This flexible body of a vacuum cup seals on smooth trays, flat or curved to a 120 mm radius, shortens by at least 11 mm under vacuum and springs back, holding 42.4 N at -0.7 bar between -20 and +150 °C. It grips a metal core, measured down from the core's top: a collar widening from 9.2 to 11 mm and ending at 2.5 mm; a 10 mm waist to 8.4 mm; a hub widening from 13.2 to 15.5 mm at 9.9 mm; then a plate 33 mm across, flat on top to 30 mm, with its underside at 11.7 mm. The holder's flat face stops 1.6 mm above the core, its M6 stud passes through into the core, and the joint there must be airtight; the room is 45 mm across and 40 mm deep below that face, for 5,000 cups a year.

Heat and cold together call for silicone, here 50 Shore A. It is compression moulded with two side slides and a core, a tool that 5,000 a year can carry.

The pull needs 42.4 / 0.07 = 606 mm², so the lip's throat is 27.8 mm. Three folds put the lip 21.8 mm below the plate. Their roots close to 3 mm each, which leaves 21.8 - 9 = 12.8 mm of travel; two folds at the same 7.1 mm pitch would leave 8.7 mm. The upper roots are 1.7 mm thick to keep the open folds round, and the lip's root is 1.1 mm so that it follows the work.

The top is 2 mm thick over the core. The holder squeezes it to 1.6 mm, and its 4.8 mm hole stretches round the stud, which makes the seal. A 9.5 mm bore hugs the waist, and a 3.3 mm long groove takes the 2.5 mm collar with play, so that it latches early. A cone below the bore leads the collar in and clears the hub.

The part in OpenSCAD (millimetres):

```openscad
// Bellows. Silicone VMQ, 50 Shore A. The lip's throat of 27.8 holds 42.5 N at -0.7 bar. Origin: the middle of the lip.

$fn = 128;

CUP_D = 40;
HEIGHT = 35.5;
HEAD_D = 23.2;
HEAD_H = 5.7;
HEAD_R = 1.5;
HOLE_D = 4.8;  // stretches round the holder's M6 stud and seals it
NECK_D = 20;
NECK_R = 1.5;
SHOULDER_D = 29.5;
SHOULDER_Z = 25.6;
FOLDS = 3;
PITCH = 7.1;
FIRST_CREST = 6.5;
BAND_H = 2;  // the stiff ring round each crest
BAND_R = 0.4;
LEDGE = 0.7;
LIP_EDGE = 0.5;
ROOT_D = 30;
ROOT_R = 0.5;
ROOF = 2;
ROOF_D = 31;
THROAT_D = 27.8;  // inside the lip's root
THROAT_R = 1.5;
RING_D = 26.6;  // the roots above it are thick rings, which keep the open folds round under vacuum
FOLD_D = 38.5;  // where the flanks meet inside each crest
CORNER_R = 0.5;
LIP_LAND = 0.3;
GASKET = 2;
HUG = 0.5;  // the neck's bore is this much under the connector's waist
MOUTH_D = 16;  // cone that leads the collar into the neck and clears the plate's hub
MOUTH_L = 4;
LATCH_PLAY = 0.8;  // the groove is this much longer than the collar, which latches before it is home
WAIST_D = 10;
COLLAR_D = 11;
COLLAR_H = 2.5;
CRESTS = [for (k = [0 : FOLDS - 1]) FIRST_CREST + k * PITCH];
ROOTS = [for (z = CRESTS) z - PITCH / 2];
THROATS = [for (k = [0 : FOLDS - 1]) k == 0 ? THROAT_D : RING_D];
HEAD_Z = HEIGHT - HEAD_H;
ROOF_Z = SHOULDER_Z - ROOF;
SEAT_Z = HEIGHT - GASKET;
eps = 0.01;

function arc(centre, radius, start, sweep) =
    let (n = max(2, ceil($fn * abs(sweep) / 360)))
    [for (i = [0 : n]) centre + radius * [cos(start + sweep * i / n), sin(start + sweep * i / n)]];

// Angle on the circle where a line from the point touches it.
function tangent(point, centre, radius, side) =
    let (d = point - centre)
    atan2(d.y, d.x) + side * acos(radius / norm(d));

// The round root between two straight flanks, which run to low and high.
function fold(low, high, centre, radius) =
    let (start = tangent(low, centre, radius, -1), end = tangent(high, centre, radius, 1))
    arc(centre, radius, start, end - 360 - start);

// Arc in the corner p between its neighbours a and b.
function corner(a, p, b, radius) =
    let (
        u = (a - p) / norm(a - p),
        v = (b - p) / norm(b - p),
        half = acos(u * v) / 2,
        centre = p + (u + v) / norm(u + v) * radius / sin(half),
        start = p + u * radius / tan(half) - centre,
        turn = cross(u, v) < 0 ? 1 : -1
    )
    arc(centre, radius, atan2(start.y, start.x), turn * (180 - 2 * half));

function xy(p) = [p[0], p[1]];

// Polygon of [x, z] points; a third number rounds that corner.
module rounded(points) {
    n = len(points);
    polygon([for (i = [0 : n - 1])
        let (p = points[i])
        each len(p) == 2
            ? [p]
            : corner(xy(points[(i + n - 1) % n]), xy(p), xy(points[(i + 1) % n]), p[2])]);
}

// The outside of the bellows: lip, three folds, shoulder, neck and head.
module skin() {
    rim = CUP_D / 2;
    ledge = CUP_D / 2 - LEDGE;
    neck = NECK_D / 2;
    head = HEAD_D / 2;
    rounded([
        [0, 0], [rim, 0], [rim, LIP_EDGE],
        for (k = [0 : FOLDS - 1])
            let (
                under = CRESTS[k] - BAND_H / 2,
                over = CRESTS[k] + BAND_H / 2,
                low = k == 0 ? [rim, LIP_EDGE] : [ledge, CRESTS[k - 1] + BAND_H / 2]
            )
            each concat(
                fold(low, [ledge, under], [ROOT_D / 2 + ROOT_R, ROOTS[k]], ROOT_R),
                [[ledge, under], [rim, under, BAND_R], [rim, over, BAND_R], [ledge, over]]
            ),
        [SHOULDER_D / 2, SHOULDER_Z],
        [neck, SHOULDER_Z, NECK_R],
        [neck, HEAD_Z, CORNER_R],
        [head, HEAD_Z],
        [head, HEIGHT, HEAD_R],
        [0, HEIGHT]
    ]);
}

// Vacuum chamber, the mouth and bore of the neck, and the groove for the connector's collar
module chamber() {
    bore = (WAIST_D - HUG) / 2;
    collar = COLLAR_D / 2;
    groove_z = SEAT_Z - COLLAR_H - LATCH_PLAY;
    tips = concat([[CUP_D / 2 - LIP_LAND, 0]], [for (z = CRESTS) [FOLD_D / 2, z]]);
    rounded([
        [-eps, -eps], [tips[0].x, -eps], tips[0],
        for (k = [0 : FOLDS - 1])
            each concat(
                fold(tips[k], tips[k + 1], [THROATS[k] / 2 + THROAT_R, ROOTS[k]], THROAT_R),
                [[tips[k + 1].x, tips[k + 1].y, CORNER_R]]
            ),
        [ROOF_D / 2, ROOF_Z, CORNER_R],
        [MOUTH_D / 2, ROOF_Z],
        [bore, ROOF_Z + MOUTH_L],
        [bore, groove_z],
        [collar, groove_z, CORNER_R],
        [collar, SEAT_Z, CORNER_R],
        [-eps, SEAT_Z]
    ]);
}

rotate_extrude()
    difference() {
        skin();
        chamber();
        // Hole for the holder's stud
        translate([-eps, SEAT_Z - eps])
            square([HOLE_D / 2 + eps, GASKET + 2 * eps]);
    }
```
